The left wall of a delivery robot's cabinet frame carries floor, shelf and roof plates and the drives of two doors, one above the other. With y rearward from the cabinet's middle and z from the floor, its inner face is at x −197; the plates' tabs take M4 screws at y ±46 and ±88, at z 296, 612 and 919, and each door drive takes M4 screws at y −96 and −62, at z 355 and 515 or 304 mm higher, with a switch nut to clear at y −67, z 545 or 849. A removable plastic cover hangs outside on pins, 5.3 mm thick at the root and 5.1 mm at the wall, at y −47, z 361 and 881, and clings by magnets at y −76 and 92, z 421 and 821; behind it a hand must reach wires and screws, and the shelf's load adds 250 N over a sill. Yearly need: 1,500.

The magnets need steel and the load is small, so the wall is 2 mm DC01, laser-cut, folded once and powder coated.

Two windows of 116 × 220 mm give access behind the cover and save weight. They leave a 68 mm web in front, where the door drives are screwed on, and a 30 mm web behind. All four magnets land on these webs. Even if the 250 N ran through them alone, it would be 250 / (89 × 2) = 1.4 MPa beside the drives' screw holes.

Stiffness matters more than strength, so the narrow rear web has its edge turned in by a 10 mm flange.

The cover's upper pin sits in a 5.4 mm round hole, which locates it. The lower one has an upright slot 8 mm long, so the plastic can grow and shrink. An 8 mm hole at each switch clears its nut.

CAD program (FreeCAD, mm):

```python
"""Left side frame."""

import math

import FreeCAD as App
import Part
from FreeCAD import Vector

SIDE_Y = 108
SHEET = 2
PLATE = 3
CLEAR = {3: 3.4, 4: 4.5, 5: 5.5, 6: 6.6}  # clearance holes by screw size
CABINET_Z = 282
DOOR_Z = 301
DOOR_H = 294
TIER = 304
DOOR_MID = DOOR_Z + DOOR_H / 2
PANEL_Y = 8
PANEL_Z = 621
PANEL_PINS = 520
PANEL_PIN_Y = 55
FLOOR_TOP = CABINET_Z + PLATE
FRAME_X = 197
FRAME_TOP = 926
LINER_Z = 300
SHELF_RAIL = (300, 20, PLATE)
SHELF_TOP = LINER_Z + TIER - SHELF_RAIL[2]
ROOF_Z = LINER_Z + 2 * TIER - SHEET
ROOF_TOP = ROOF_Z + SHEET
TAB_SCREW_Y = (-88, -46, 46, 88)
TAB_SCREW_UP = 11
BRACKET_SCREWS = [(-96, 355), (-62, 355), (-96, 515), (-62, 515)]
SWITCH_Y = -67
SWITCH_Z = 545


def flange(root, out, up, width, height, t):
    """A square bend of inside radius t and its flange. root: the middle of the sheet's edge, on the face inside the bend."""
    normal = out.cross(up)
    start = root - normal * (width / 2)

    def at(u, v):
        return start + out * u + up * v

    s = math.sqrt(0.5)
    profile = Part.Wire([
        Part.Arc(at(0, -t), at(2 * t * s, t - 2 * t * s), at(2 * t, t)).toShape(),
        Part.LineSegment(at(2 * t, t), at(2 * t, height)).toShape(),
        Part.LineSegment(at(2 * t, height), at(t, height)).toShape(),
        Part.LineSegment(at(t, height), at(t, t)).toShape(),
        Part.Arc(at(t, t), at(t * s, t - t * s), at(0, 0)).toShape(),
        Part.LineSegment(at(0, 0), at(0, -t)).toShape(),
    ])
    return Part.Face(profile).extrude(normal * width)


def hole(y, z, radius):
    return Part.makeCylinder(radius, SHEET + 2, Vector(FRAME_X - 1, y, z), Vector(1, 0, 0))


def window(y, z, width, height, radius):
    box = Part.makeBox(SHEET + 2, width, height, Vector(FRAME_X - 1, y - width / 2, z - height / 2))
    return box.makeFillet(radius, [e for e in box.Edges if e.BoundBox.XLength > 1])


def upright_slot(y, z, length, width):
    x, r, h = FRAME_X - 1, width / 2, (length - width) / 2
    profile = Part.Wire([
        Part.LineSegment(Vector(x, y + r, z - h), Vector(x, y + r, z + h)).toShape(),
        Part.Arc(Vector(x, y + r, z + h), Vector(x, y, z + h + r), Vector(x, y - r, z + h)).toShape(),
        Part.LineSegment(Vector(x, y - r, z + h), Vector(x, y - r, z - h)).toShape(),
        Part.Arc(Vector(x, y - r, z - h), Vector(x, y, z - h - r), Vector(x, y + r, z - h)).toShape(),
    ])
    return Part.Face(profile).extrude(Vector(SHEET + 2, 0, 0))


TAB_SCREWS = [(y, z + TAB_SCREW_UP) for z in (FLOOR_TOP, SHELF_TOP, ROOF_TOP) for y in TAB_SCREW_Y]
DRIVE_SCREWS = [(y, z + k * TIER) for k in (0, 1) for y, z in BRACKET_SCREWS]


def make_right_side_frame():
    low, back = CABINET_Z + 2, SIDE_Y - SHEET
    sheet = Part.makeBox(SHEET, back + SIDE_Y, FRAME_TOP - low, Vector(FRAME_X, -SIDE_Y, low))
    cuts = [window(18, DOOR_MID + 20 + k * TIER, 116, 220, 15) for k in (0, 1)]  # service windows
    cuts += [hole(y, z, CLEAR[4] / 2) for y, z in TAB_SCREWS + DRIVE_SCREWS]
    cuts += [hole(y, z + k * TIER, 4) for k in (0, 1) for y, z in SWITCH_SCREWS]  # room for the switch's nut
    # the side panel hangs on its upper pin; the lower one has a slot
    cuts.append(hole(PANEL_Y - PANEL_PIN_Y, PANEL_Z + PANEL_PINS / 2, 2.7))
    cuts.append(upright_slot(PANEL_Y - PANEL_PIN_Y, PANEL_Z - PANEL_PINS / 2, 8, 5.4))
    sheet = sheet.cut(cuts)
    bend = flange(Vector(FRAME_X, back, (FLOOR_TOP + 5 + FRAME_TOP) / 2), Vector(0, 1, 0), Vector(-1, 0, 0), FRAME_TOP - FLOOR_TOP - 5, 10, SHEET)
    return sheet.fuse(bend).removeSplitter()


SWITCH_SCREWS = [(SWITCH_Y, SWITCH_Z)]
part = make_right_side_frame()

result = part.mirror(Vector(0, 0, 0), Vector(1, 0, 0))
Part.show(result)
```
